This plate closes the right side of a classroom robot and carries one motor and one edge of its sloping circuit board. Datum: axle line at the plate's inner face; y rearward, z up. We need 300 a year.

1. Two cross ties end on the inner face at y ±17.5, z −8. M3 screws pass through the motor's ears and the plate into them.
2. The motor can, Ø28 at y 0, z −8, enters from outside. A 16.2 mm wide cap hangs below it to z −25.
3. The deck's edge has sockets 6.4 × 2.6 × 2.8 deep at y −54.5 and 18, z −2.5.
4. The board's back rises rearward at 60° through y −47.1, z 29.2. From there, M3 screws lie ±25 along the slope, 2.5 inboard; pin blocks 10.2 long lie at ±13.8.
5. A USB-C socket, 8.9 × 3.2, opens outward at the slope's middle.
6. Loads: 50 N down through the board, 20 N inward at the top. Pupils assemble it.

The motor, the deck and the sloping board set three sides of the shape. I join them with a closed loop, 2.5 mm thick and 8 to 9 mm wide on its main limbs. The sloping back limb takes the board's push to the rear of the frame. The loop is PETG, printed with its outer face on the bed, so lugs and tabs simply rise from it.

The 28.4 mm motor seat is open at the bottom. The gap there is about 26 mm, so the cap passes but the can stays held. Two tabs with 0.2 mm play locate the plate on the deck.

Each lug takes an M3 nut in a slot 2.6 mm thick and 5.7 mm wide, its width narrowed to 5.3 mm by two nubs that keep the nut in during assembly. The lugs stop 0.2 mm short of the pin blocks, so the board centres itself between them. A notch 13 mm long lets the USB socket reach the plate's outer face. The thin peak is the weak spot under the 20 N squeeze and needs a test.

The model, in CadQuery:

```python
"""Right side plate. Drawn in the chassis' y and z, on its outer face."""

import math
import cadquery as cq

RIB_R = 0.6
CAN_D = 28
EAR_PITCH = 35
SHAFT_OFFSET = 8
STANDOFFS = 3
STANDOFF_L = 25
DECK_W = STANDOFFS * STANDOFF_L
DECK_T = 5
SEAT_D = CAN_D + 0.4
M3_HOLE, LEAD_IN, PLAY = 3.3, 0.3, 0.2
TABS_Y = (-54.5, 18)
TAB_SIZE = (6, 2.2, 2.4)
PLATE_T, PLATE_TOP, PLATE_BOTTOM, TOE_Y = 2.5, 57, -15, -64.5
PEAK_Y, BACK_ANGLE, TAIL_Z, HEEL_Y = -7, 52, 0.5, 18
RIM, BACK_RIM, TOP_RIM, SILL_Z, ARCH_R, ARCH_BLEND = 9, 8, 8.5, -3.5, 23, 7
NOTCH_W, NOTCH_DEPTH, BULGE_W, BULGE = 13, 3.8, 18, 1.5
LUG_END, LUG_DEPTH, LUG_H, NUT_SEAT = 4.5, 7, 7, 2.2
NUT_AF, NUT_SLOT, NUT_MOUTH, NUB_AT = 5.7, 2.6, 5.3, 2.1  # for ISO 4032 M3
PLATE_X = DECK_W / 2 + PLATE_T
BOARD_T = 1.6
BOARD_AT, SLOPE = (-48.5, 30), 60
SCREW_GRID = (70, 50)
PITCH = 2.54
HEADER_GRID = (64, 27.6)
HEADER_ROWS = 4


def polar(r, angle, about=(0, 0)):
    return about[0] + r * math.cos(math.radians(angle)), about[1] + r * math.sin(math.radians(angle))


def row(count, pitch):
    return [(k - (count - 1) / 2) * pitch for k in range(count)]


def on_slope(v, w):
    """The chassis' y and z of a place on the board."""
    return polar(w, SLOPE + 90, polar(v, SLOPE, BOARD_AT))


def slope_y(z, w):
    """Where the plane w, parallel to the board's face, passes the height z."""
    y0, z0 = on_slope(0, w)
    return y0 + (z - z0) / math.tan(math.radians(SLOPE))


def back_y(z, inset=0):
    """Where the side plate's sloping back, or a line inside it, passes the height z."""
    return PEAK_Y + (PLATE_TOP - z) / math.tan(math.radians(BACK_ANGLE)) - inset / math.sin(math.radians(BACK_ANGLE))


def nearest(point):
    """Selects the plate's upright edge at a corner."""
    return cq.selectors.NearestToPointSelector((*point, PLATE_T / 2))


def rounded(corners):
    """A plate with a radius for each corner."""
    body = cq.Workplane("XY").polyline([p for p, _ in corners]).close().extrude(PLATE_T)
    for p, r in corners:
        body = body.edges(nearest(p)).fillet(r)
    return body


def sloped(v, w, height=0):
    """A workplane parallel to the plate, with its x along the board."""
    return cq.Workplane(cq.Plane((*on_slope(v, w), height), (*polar(1, SLOPE), 0), (0, 0, 1)))


front, can = -BOARD_T, (0, -SHAFT_OFFSET)
toe_z = on_slope(0, front)[1] + (TOE_Y - on_slope(0, front)[0]) * math.tan(math.radians(SLOPE))
lintel = PLATE_TOP - TOP_RIM
outline = [((PEAK_Y, PLATE_TOP), 6), ((slope_y(PLATE_TOP, front), PLATE_TOP), 7), ((TOE_Y, toe_z), 4),
           ((TOE_Y, PLATE_BOTTOM), 8), ((HEEL_Y, PLATE_BOTTOM), 6), ((back_y(TAIL_Z), TAIL_Z), 7)]
window = [((back_y(lintel, BACK_RIM), lintel), 3), ((slope_y(lintel, front - RIM), lintel), 5),
          ((slope_y(SILL_Z, front - RIM), SILL_Z), 4.5), ((back_y(SILL_Z, BACK_RIM), SILL_Z), 1.5)]

arch = cq.Workplane("XY", origin=(*can, 0)).circle(ARCH_R).extrude(PLATE_T)
bulge = (
    sloped(0, front - RIM)
    .polyline([(-BULGE_W / 2 - BULGE, 0), (BULGE_W / 2 + BULGE, 0), (BULGE_W / 2, -BULGE), (-BULGE_W / 2, -BULGE)])
    .close()
    .extrude(PLATE_T)
)
opening = rounded(window).cut(arch).edges(nearest((-ARCH_R, SILL_Z))).fillet(ARCH_BLEND).cut(bulge)

motor = cq.Workplane("XY", origin=(*can, 0)).circle(SEAT_D / 2).extrude(PLATE_T)
ears = cq.Workplane("XY", origin=(*can, 0)).rarray(EAR_PITCH, 1, 2, 1).circle(M3_HOLE / 2).extrude(PLATE_T)
# Notch for the USB socket
notch = sloped(0, front).rect(NOTCH_W, 2 * NOTCH_DEPTH).extrude(PLATE_T).edges("|Z").fillet(1.5)
heel = math.sqrt((SEAT_D / 2) ** 2 - (PLATE_BOTTOM + SHAFT_OFFSET) ** 2)
plate = (
    rounded(outline)
    .cut(opening)
    .cut(motor)
    .cut(ears)
    .cut(notch)
    .edges(nearest((-heel, PLATE_BOTTOM)) + nearest((heel, PLATE_BOTTOM)))
    .fillet(0.8)
    .faces("<Z")
    .edges()
    .chamfer(LEAD_IN)
)

# Two lugs take the board's screws. The board's headers go between them and hold it on the slope
inner, outer = (HEADER_GRID[1] + HEADER_ROWS * PITCH) / 2 + PLAY, SCREW_GRID[1] / 2 + LUG_END
mouth = LUG_H + PLATE_T - PLATE_X + SCREW_GRID[0] / 2
for s in (-1, 1):
    lug = (
        sloped(s * (inner + outer) / 2, front - LUG_DEPTH / 2, PLATE_T)
        .rect(outer - inner, LUG_DEPTH)
        .extrude(LUG_H)
        .edges("|Z")
        .fillet(0.8)
    )
    seat = cq.Plane(
        (*on_slope(s * SCREW_GRID[1] / 2, front), PLATE_X - SCREW_GRID[0] / 2),
        (0, 0, 1),
        (*polar(1, SLOPE - 90), 0),
    )
    screw = cq.Workplane(seat).circle(M3_HOLE / 2).extrude(LUG_DEPTH)
    # The nut is pushed down its slot past two nubs, which keep it in line with the screw
    slot = (
        cq.Workplane(seat)
        .workplane(offset=NUT_SEAT)
        .polygon(6, NUT_AF / math.cos(math.radians(30)))
        .extrude(NUT_SLOT)
        .moveTo(LUG_H / 2, 0)
        .rect(LUG_H, NUT_AF)
        .extrude(NUT_SLOT)
        .pushPoints([(NUB_AT, y) for y in row(2, NUT_MOUTH + 2 * RIB_R)])
        .circle(RIB_R)
        .cutBlind(NUT_SLOT)
        .polyline([(mouth, -NUT_AF / 2 - LEAD_IN), (mouth, NUT_AF / 2 + LEAD_IN),
                   (mouth - LEAD_IN, NUT_AF / 2), (mouth - LEAD_IN, -NUT_AF / 2)])
        .close()
        .extrude(NUT_SLOT)
    )
    plate = plate.union(lug).cut(screw).cut(slot)

# Two tabs locate the plate on the deck
for y in TABS_Y:
    tab = (
        cq.Workplane("XY", origin=(y, -DECK_T / 2, PLATE_T))
        .box(*TAB_SIZE, centered=(True, True, False))
        .faces(">Z")
        .edges()
        .chamfer(0.4)
    )
    plate = plate.union(tab)

result = plate
```
